A forklift's chassis has an upright cross wall behind the mast, and its top edge is free. I need something on that edge that stiffens it and holds the end of a sheet cover.

Measure x forward from the steering axis and z from the floor. The wall is 25 mm thick, from x = 1,060 to 1,085, and ends at z = 635. Side frames stand 764 mm apart, face to face. The tilt cylinder pulls the wall forward with up to 30 kN at z = 560, near mid-width. The cover's underside lies at z = 655, and its two M6 screws come down at x = 1,050, 500 mm apart about the centre line. The mast swings over this spot, so stay below z = 680. Indoor use, 60 a year.

A flat bar laid on the wall does both jobs. I saw it from 60 x 20 mm S355, drill and tap two holes, weld it on and paint it with the threads masked.

Its 20 mm height brings the top from 635 to the cover's 655. Lying flat, it resists the cylinder's pull over its full 60 mm: 20 x 60³ / 12 = 360,000 mm⁴. That equals about 275 mm of extra wall height at 25 mm thickness.

The bar runs from x = 1,040 to 1,100, so it overhangs the wall on both sides. The screw line lies 10 mm behind the wall's face. The M6 threads can therefore go right through the bar and clear the wall by 7 mm. The length of 764 mm fills the space between the frames.

The model, in CadQuery:

```python
"""Wall cap. The origin is the bar's centre: x = 1,070 and z = 645 on the truck, on its centre line."""

import cadquery as cq

FRAME_T, FRAME_Y = 15, 397
FRAME_IN = FRAME_Y - FRAME_T
CAP_SIZE = (60, 20)
CAP_X = 1070
SLOPE_SCREW_X = 1050
SLOPE_SCREWS_Y = (-250, 250)

result = (
    cq.Workplane("XY")
    .box(CAP_SIZE[0], 2 * FRAME_IN, CAP_SIZE[1])
    .pushPoints([(SLOPE_SCREW_X - CAP_X, y) for y in SLOPE_SCREWS_Y])
    .circle(6 / 2)
    .cutThruAll()
)
```
